- First gear in a robot's wrist: takes a small servo motor's torque round a right angle.
- Datum: the motor's mounting face; distances in mm along its axis.
- Motor shaft 8 mm thick, ending at 20, with a 12 mm shoulder up to 3 and a 3 mm cross hole at 14.
- Ball bearing 17 × 30 × 7 at 35 to 42.
- The mating bevel has 60 stub teeth of module 1.5, shifted inward by 0.2 module. Its axis crosses at 95, square to the motor's. Ratio 5 to 1.
- Motor and gear go in together through a 30 mm bore.
- Brake torque 1.3 N m, either way; up to 3,000 rpm, in grease.
- The maker has no bevel-gear generator.
- 1,600 a year.

A ratio of 5 against 60 teeth gives 12 teeth, shifted outward by 0.2 module to thicken their roots. They are 10 mm long and, without a generator, cut by an end mill as stub teeth. At 21 mm across they pass the 30 mm bore.

The motor's thin shaft shouldn't carry the teeth's side load alone. So the shank is a long sleeve: an 8 mm bore fits the shaft, a 3 mm cross pin at 14 mm takes the torque, and a 17 mm seat for the bearing sits close behind the teeth. The shank behind that seat is 16.8 mm, so the bearing slides on from the motor's end up to a 19 mm collar.

Between collar and teeth a 13 mm neck lets the cutter run out.

The tooth load is small, 1.3 / 0.008 = 160 N. 16MnCr5 is case hardened against wear.

CAD program (build123d, mm):

```python
"""Input bevel."""

import math
from dataclasses import dataclass
from functools import cache
from typing import NamedTuple
from build123d import *

class Gear(NamedTuple):
    """Involute teeth, 20 degrees; one tooth points along +x."""
    module: float
    teeth: int
    shift: float = 0

    @property
    def radius(self):
        return self.module * self.teeth / 2

    @property
    def tip(self):
        return self.module * (self.teeth + 2 + 2 * self.shift)

    @property
    def backlash(self):
        """How much a finished spur tooth is under size; a mesh has twice this. Bevel teeth take BEVEL_BACKLASH instead."""
        return 0.02 * self.module


class Ring(NamedTuple):
    """A bearing, seal or washer."""
    bore: float
    outside: float
    width: float


class Turned(NamedTuple):
    """A turned shape: outside and inside as (diameter, z) with z rising. Square outer corners get the lead-in, but on the sharp diameter; square inner ones the root radius."""
    outside: tuple
    inside: tuple = ()
    lead: float = 0.5
    sharp: float = 0
    root: float = 0

    def section(self):
        inside = self.inside or ((0, self.outside[0][1]), (0, self.outside[-1][1]))
        corners = [Vector(d / 2, z) for d, z in (*self.outside, *inside[::-1])]
        points = []
        for before, corner, after in zip(corners[-1:] + corners, corners, corners[1:] + corners[:1]):
            come, go = corner - before, after - corner
            lead = min(self.lead, 0.4 * come.length, 0.4 * go.length)
            if abs(come.dot(go)) < 1e-9 < come.cross(go).Z and lead > 0.15 and 2 * corner.X not in (0, self.sharp):
                points += [corner - come.normalized() * lead, corner + go.normalized() * lead]
            else:
                points.append(corner)
        return [(p.X, p.Y) for p in points]


@dataclass(frozen=True, eq=False)
class Dowels:
    """ISO 2338 pins, or ISO 8750 spring pins, along the z of a plane, half on each side of joint."""
    d: int
    length: int
    points: list
    joint: float
    on: Plane = None
    sprung: bool = False

    @property
    def frame(self):
        return (self.on or Plane.XY).location

    @property
    def depth(self):
        return self.length / 2 + 1.5

    def ream(self, frame=Location(), reach=0):
        reach = reach or self.depth
        bore(steps(self.joint - reach, (self.d, self.joint + reach)), self.points, frame * self.frame)

    def hole_and_slot(self):
        """A reamed hole for the first of two pins, and for the second a slot along their line, which takes up the scatter of their distance."""
        (first, second), low, high = self.points, self.joint - self.depth, self.joint + self.depth
        with BuildSketch(mode=Mode.PRIVATE) as slot:
            with Locations(second):
                SlotOverall(self.d + DOWEL_TRAVEL, self.d + DOWEL_PLAY, rotation=heading(first, second))
        drill(self.d, low, high, [first], self.frame)
        pocket(slot.face(), low, high, on=self.frame)

    def at(self, *frames):
        pin = (make_spring_pin if self.sprung else make_dowel)(self.d, self.length)
        return [frame * self.frame * Pos(*point, self.joint - self.length / 2) * pin for frame in frames for point in self.points]


def steps(start, *runs):
    """A stepped outline from z = start: each run is (diameter, the z where it ends)."""
    begins = (start, *(z for _, z in runs))
    return tuple(point for (d, end), begin in zip(runs, begins) for point in ((d, begin), (d, end)))


def polar(radius, angle, centre=(0, 0)):
    return centre[0] + radius * math.cos(math.radians(angle)), centre[1] + radius * math.sin(math.radians(angle))


def heading(a, b):
    return math.degrees(math.atan2(b[1] - a[1], b[0] - a[0]))


FLOOR = Location()
OVER = Rot(180, 0, 0)
LEAD = 0.5  # lead-in of a bored seat
TIGHT = 0.01  # k6 under a bearing
SPRING_PIN_GRIP = 0.08
DOWEL_TRAVEL, DOWEL_PLAY = 1, 0.02  # a dowel's slot is so much longer and wider than the pin
CENTRE = [(0, 0)]
INPUT_BEARING = Ring(17, 30, 7)  # 6903
SMALL_SHAFT = 8
SMALL_SOCKET_END = 22
SMALL_SHOULDER = 3
PINION_PIN = Dowels(3, 14, [(0, 14)], 0, Plane.YZ, sprung=True)
WRIST_REAR = -228
INPUT_BEVEL, CROWN_BEVEL = Gear(1.5, 12, 0.2), Gear(1.5, 60, -0.2)
INPUT_BEVEL_FACE = 10
BEVEL_ADDENDUM, BEVEL_DEDENDUM, BEVEL_BACKLASH, BEVEL_RUN_OUT = 0.8, 1, 0.01, 6
INPUT_SEAT = 35  # of the bearing behind an input bevel's teeth, from the motor's flange
CROSS_PIN_CENTRE = (-133, 0)
APEX = CROSS_PIN_CENTRE[0] - WRIST_REAR  # of the input bevels, from the motor's flange


def polygon(points):
    return Face(Wire.make_polygon(points))


def rounded_polygon(corners):
    """Corners are (x, y), or (x, y, radius)."""
    face = polygon([corner[:2] for corner in corners])
    for x, y, *radius in corners:
        if any(radius):
            face = face.fillet_2d(*radius, face.vertices().sort_by_distance((x, y))[:1])
    return face


def half_tooth(gear, radius, backlash):
    """Half the angle, in degrees, that a tooth takes at this radius."""
    pressure = math.radians(20)
    roll = math.acos(min(gear.radius * math.cos(pressure) / radius, 1))
    thick = gear.module * (math.pi / 2 + 2 * gear.shift * math.tan(pressure)) - backlash
    return math.degrees(thick / 2 / gear.radius + math.tan(pressure) - pressure - math.tan(roll) + roll)


def on_cone(gear, mate, height, inward=0):
    """(diameter, distance from the apex along the axis) of a point of a bevel gear: so many modules over the pitch cone, so far in from the heel."""
    cone, length = math.atan2(gear.teeth, mate.teeth), math.hypot(gear.radius, mate.radius)
    rise, shrink = (height + gear.shift) * gear.module, 1 - inward / length
    return 2 * shrink * (gear.radius + rise * math.cos(cone)), shrink * (mate.radius - rise * math.sin(cone))


def bevel_flank(gear, mate):
    """One flank of a bevel gear's gap at the heel, from root to tip, with the apex at the origin and the gap toward +x."""
    cone = math.atan2(gear.teeth, mate.teeth)
    spur = Gear(gear.module, gear.teeth / math.cos(cone), gear.shift)
    points = []
    for height in (k / 4 - BEVEL_DEDENDUM for k in range(10)):
        radius = spur.radius + (height + gear.shift) * gear.module
        out, across = polar(radius, 180 / spur.teeth - half_tooth(spur, radius, BEVEL_BACKLASH))
        points.append(Vector(gear.radius + (out - spur.radius) * math.cos(cone), across, mate.radius - (out - spur.radius) * math.sin(cone)))
    return points


def block(outline, start, end, draft=0, edge=0):
    """The outline drawn from z = start to end, narrowing by the draft, with its far edge rounded."""
    face = outline if end > start else outline.mirror(Plane.XZ)
    with BuildPart() as drawn:
        extrude(face if face.normal_at().Z > 0 else -face, abs(end - start), taper=draft)
        if edge:
            fillet(drawn.faces().sort_by(Axis.Z)[-1].edges(), edge)
    return Pos(0, 0, start) * (FLOOR if end > start else OVER) * drawn.part


def pocket(outline, start, end, draft=0, edge=0, on=FLOOR):
    add(on * block(outline, start, end, draft, edge), mode=Mode.SUBTRACT)


def spun(section):
    return Solid.revolve(Plane.XZ * rounded_polygon(section), 360, Axis.Z)


def hollow_corner(before, corner, after):
    return (Vector(corner) - Vector(before)).cross(Vector(after) - Vector(corner)).Z < -1e-9


def turn(shape, on=FLOOR):
    section = shape.section()
    add(on * spun([(*corner, shape.root * hollow_corner(before, corner, after)) for before, corner, after in zip(section[-1:] + section, section, section[1:] + section[:1])]))


def bore(outline, points=CENTRE, on=FLOOR):
    """Round holes whose outline is (diameter, z) from end to end."""
    hole = spun([(0, outline[0][1]), *((d / 2, z) for d, z in outline), (0, outline[-1][1])])
    add([on * Pos(*point) * hole for point in points], mode=Mode.SUBTRACT)


def drill(diameter, start, end, points=CENTRE, on=FLOOR):
    bore(steps(start, (diameter, end)), points, on)


def seat(diameter, mouth, floor, points=CENTRE, relief=0, on=FLOOR):
    """An H7 seat with its lead-in; the relief under it clears a bearing's inner ring."""
    way = math.copysign(1, floor - mouth)
    outline = [(diameter + 2 * LEAD, mouth), (diameter, mouth + way * LEAD), (diameter, floor)]
    bore(outline + [(relief, floor), (relief, floor + way)] * bool(relief), points, on)


def cut_bevel_teeth(gear, mate, width, apex=FLOOR):
    length, sections = math.hypot(gear.radius, mate.radius), []
    for share in (1 + BEVEL_RUN_OUT / length, 1 - (width + 2.5) / length):
        left, right = [[Vector(p.X, hand * p.Y, p.Z) * share for p in bevel_flank(gear, mate)] for hand in (1, -1)]
        sections.append(Wire([Edge.make_spline(left), Edge.make_line(left[-1], right[-1]), Edge.make_spline(right[::-1]), Edge.make_line(right[0], left[0])]))
    gap = Solid.make_loft(sections, ruled=True)
    add([apex * Rot(0, 0, (k + 0.5) * 360 / gear.teeth) * gap for k in range(gear.teeth)], mode=Mode.SUBTRACT)


def turned_piece(shape):
    with BuildPart() as piece:
        turn(shape)
    return piece.part


def motor_socket():
    """A pinion's bore for the small motor's shaft, with the hole for its cross pin."""
    seat(SMALL_SHAFT, SMALL_SHOULDER, SMALL_SOCKET_END)
    PINION_PIN.ream(reach=12)


def input_bevel_blank():
    cone = [on_cone(INPUT_BEVEL, CROWN_BEVEL, *spot) for spot in ((BEVEL_ADDENDUM, 0), (BEVEL_ADDENDUM, INPUT_BEVEL_FACE))]
    shoulder = INPUT_SEAT + INPUT_BEARING.width
    shank = steps(SMALL_SHOULDER, (INPUT_BEARING.bore - 0.2, INPUT_SEAT - 2)) + steps(INPUT_SEAT, (INPUT_BEARING.bore + TIGHT, shoulder), (19, shoulder + 1.5), (13, APEX - cone[0][1]))
    return Turned((*shank, *((d, APEX - z) for d, z in cone)), lead=0.3)


@cache
def make_input_bevel():
    with BuildPart() as bevel:
        turn(input_bevel_blank())
        motor_socket()
        cut_bevel_teeth(INPUT_BEVEL, CROWN_BEVEL, INPUT_BEVEL_FACE, Pos(0, 0, APEX) * OVER)
    return bevel.part


@cache
def make_dowel(d, length):
    return turned_piece(Turned(steps(0, (d, length)), lead=0.3))


@cache
def make_spring_pin(d, length):
    return turned_piece(Turned(steps(0, (d + SPRING_PIN_GRIP, length)), steps(0, (0.6 * d, length)), 0.2))


result = make_input_bevel()
```
